This axle takes the motor's torque into one side of a sewer crawler's drive unit. We need 240 a year, two per crawler.

All distances run outward from the unit's middle plane:
- bevel wheel, hexagon bore 10 mm across flats: 22 to 32 mm
- ball bearing 12 × 28 × 8: 32 to 40 mm
- spur gear, hexagon bore 13 mm: 40.5 to 47.5 mm
- ball bearing 12 × 21 × 5: 48 to 53 mm
- lip seal for a 12 mm shaft: 54.5 to 61.5 mm
- driven socket, hexagon 10.15 mm across flats: 63.5 to 73 mm

Both bearings are tight on the axle, and the outer one is pressed on over the seal's track. Peak torque is 15.5 N m in either direction at about 25 rpm, and either gear or socket may take all of it. Beyond the seal there is sewage and grit.

Sewage reaches the outer end and grit works at the seal, so the axle needs a steel that resists rust and can be hardened. I turn it from tempered 420 stainless, induction-harden the seal's track and grind it with the journals.

Torque passes by hexagons, which need no keys. The inner one is 10.03 mm across flats and tight in the bevel wheel. A 15 mm collar from 40 to 48 mm carries the 13.03 mm hexagon for the spur gear, and its ends are the shoulders for both bearings. The outer hexagon is 9.96 mm, so it slides into the socket.

The weakest section is that outer hexagon, with an M5 thread 10 mm deep in its end. It sees about 90 MPa: 15,500 / (0.188 × 9.96³), with the hole deducted.

The journals are 12.01 mm. The seal's track is 0.05 mm thinner, so the outer bearing passes over it without leaving a mark.

The part in build123d (millimetres):

```python
"""Drive axle."""

import math
from functools import cache
from build123d import *

PITCH = {2: 0.4, 2.5: 0.45, 3: 0.5, 4: 0.7, 5: 0.8, 6: 1, 7: 1, 8: 1.25, 10: 1, 12: 1, 16: 1.5}
PRESS = 0.03
RUN = 0.04
JOURNAL = 0.01
SEAL_LAND = 0.05
LEAD_IN = 0.4
HULL_X = 48
AXLE_BEARINGS = (35, HULL_X)
AXLE_HEX = 10
GEAR_HEX = 13
COUPLING_X, AXLE_END, BEVEL_BACK_X = 63, 71.5, 32
LEFT = (1, 0, 0)
REAR = (0, 1, 0)
UP = (0, 0, 1)


def at(x, y, z, way=UP, across=None):
    """A place whose z axis points along way."""
    return Plane((x, y, z), across or (REAR if abs(way[0]) == 1 else LEFT), way).location


def discs(circles, blend=0):
    """Circles (u, v, radius) run together, their waists blended."""
    with BuildSketch() as shape:
        for u, v, radius in circles:
            with Locations((u, v)):
                Circle(radius)
        if blend:
            on_two = lambda p: sum(abs(math.hypot(p.X - u, p.Y - v) - r) < 1e-4 for u, v, r in circles) > 1
            fillet(shape.vertices().filter_by(on_two), blend)
    return shape.sketch


def slab(shape, axis, start, end, mode=Mode.ADD):
    """Extrudes a sketch between two stations of an axis; its coordinates are the other two, in their order."""
    plane, sense = {"x": (Plane.YZ, 1), "y": (Plane.XZ, -1), "z": (Plane.XY, 1)}[axis]
    extrude(plane.offset(sense * start) * shape, end - start, dir=plane.z_dir * sense, mode=mode)


def pocket(shape, axis, start, end):
    slab(shape, axis, start, end, Mode.SUBTRACT)


@cache
def turned(*rows):
    """A solid about z through rows (diameter, z) or (diameter, z, chamfer)."""
    corners, points = [Vector(row[0] / 2, row[1]) for row in rows], []
    for k, (row, here) in enumerate(zip(rows, corners)):
        beside = (corners[k - 1], corners[(k + 1) % len(rows)])
        points += [here + (p - here).normalized() * row[2] for p in beside] if len(row) == 3 else [here]
    with BuildPart() as body:
        with BuildSketch(Plane.XZ):
            Polygon(*points, align=None)
        revolve(axis=Axis.Z)
    return body.part


def bore(places, *rows):
    """Cuts a hole of rows (diameter, depth) down from each place."""
    tool = turned((0, -rows[0][1]), *[(d, -depth) for d, depth in rows], (0, -rows[-1][1]))
    with Locations(*places):
        add(tool, mode=Mode.SUBTRACT)


def tapped(places, m, depth):
    """A blind thread, with its core hole two pitches deeper."""
    bore(places, (m, 0), (m, depth), (m - PITCH[m], depth), (m - PITCH[m], depth + 2 * PITCH[m]))


def hexagon(across_flats):
    with BuildSketch() as shape:
        RegularPolygon(across_flats / 2, 6, major_radius=False)
    return shape.sketch


def hexagon_flats(across_flats, start, end):
    pocket(discs([(0, 0, across_flats)]) - hexagon(across_flats), "z", start, end)


def axle_of(inner_end, grinding_stock):
    collar, d = (AXLE_BEARINGS[0] + 5, AXLE_BEARINGS[1]), 12 + JOURNAL + grinding_stock
    with BuildPart() as axle:
        add(turned((0, inner_end), (d, inner_end, 0.8), (d, collar[0]), (15, collar[0], LEAD_IN), (15, collar[1], LEAD_IN),
                   (d, collar[1]), (d, collar[1] + 5), (d - SEAL_LAND, collar[1] + 6), (d - SEAL_LAND, AXLE_END, 0.8), (0, AXLE_END)))
        hexagon_flats(GEAR_HEX + PRESS, *collar)
        hexagon_flats(AXLE_HEX - RUN, COUPLING_X, AXLE_END)
        tapped([at(0, 0, AXLE_END)], 5, 10)
    return axle.part


grinding_stock = 0

with BuildPart() as axle:
    add(axle_of(BEVEL_BACK_X - 10, grinding_stock))
    hexagon_flats(AXLE_HEX + PRESS, BEVEL_BACK_X - 10, BEVEL_BACK_X)

result = axle.part
```
